A bench-top robot cell stands on a rectangular base, 400 mm wide and 526 mm deep. This part is the base's left or right edge, under the deck.

- Above: a 4 mm steel deck plate, its underside 40 mm over the bench.
- Ends: a cross member of the same section meets it at each corner, at right angles. No open end may show.
- Inner face: another cross member butts on, 356 mm from the front.
- Outer face, flush with the deck's edge: two steel foot tabs, 40 mm wide and 12 mm thick, centred 36 and 490 mm from the front.
- Room: 30 mm inward from the deck's edge; beyond that, screws need a key from below.
- Load: half of a 95 kg machine, 466 N. On an uneven bench the part may rest on its ends only.
- Indoors, painted with the base.
- 300 a year.

Everything it touches is steel and stays together for life, so I weld it, and S235 box tube is the natural stock. The deck's height sets 40 mm; I take 20 mm for the width, which leaves 10 mm of the room free for keys.

The bad case is a beam on its two ends with 466 N in the middle: 466 x 526 / 4 = 61,300 N mm. With a 1.5 mm wall the section modulus is 1,630 mm³, so the stress is 38 MPa and the sag 0.2 mm. That is ample.

The tube is sawn to 526 mm with a 45° mitre at each end, the long side outward. The corners close without caps, and the outer face is unbroken for the foot tabs. Welding shuts the tube, so a 4 mm hole halfway along the inner face lets hot air out. It is out of sight there and close to the neutral axis.

The model, in OpenSCAD:

```openscad
// Base side rail.

$fn = 96;
eps = 0.01;

SIDES = [-1, 1];
BASE_FRONT = -256;
BACK = 270;
BASE_RAIL_W = 20;  // tubes under the deck
BASE_RAIL_H = 40;
BASE_RAIL_WALL = 1.5;
VENT_HOLE = 4;  // lets the air out of a tube while it is welded

module rounded_rectangle(width, height, radius) {
    offset(r = radius)
        square([width - 2 * radius, height - 2 * radius], center = true);
}

// Steel tube along x about the origin; both ends are cut at 45 degrees, long side toward +y.
module box_tube(length, width, height, wall) {
    difference() {
        // the mitres trim the spare length
        rotate([90, 0, 90])
            linear_extrude(length + 1, center = true)
                difference() {
                    rounded_rectangle(width, height, 2 * wall);
                    rounded_rectangle(width - 2 * wall, height - 2 * wall, wall);
                }
        for (end = SIDES) {
            tip = end * length / 2;
            linear_extrude(2 * height, center = true)
                polygon([
                    [tip + end, width / 2 + 1],
                    [tip + end, -width / 2 - 1],
                    [tip - end * (width + 1), -width / 2 - 1]
                ]);
        }
    }
}

module base_rail(length) {
    difference() {
        box_tube(length, BASE_RAIL_W, BASE_RAIL_H, BASE_RAIL_WALL);
        translate([0, -BASE_RAIL_W / 2 - eps, 0])
            rotate([-90, 0, 0])
                cylinder(d = VENT_HOLE, h = BASE_RAIL_WALL + 2 * eps);
    }
}

base_rail(BACK - BASE_FRONT);
```
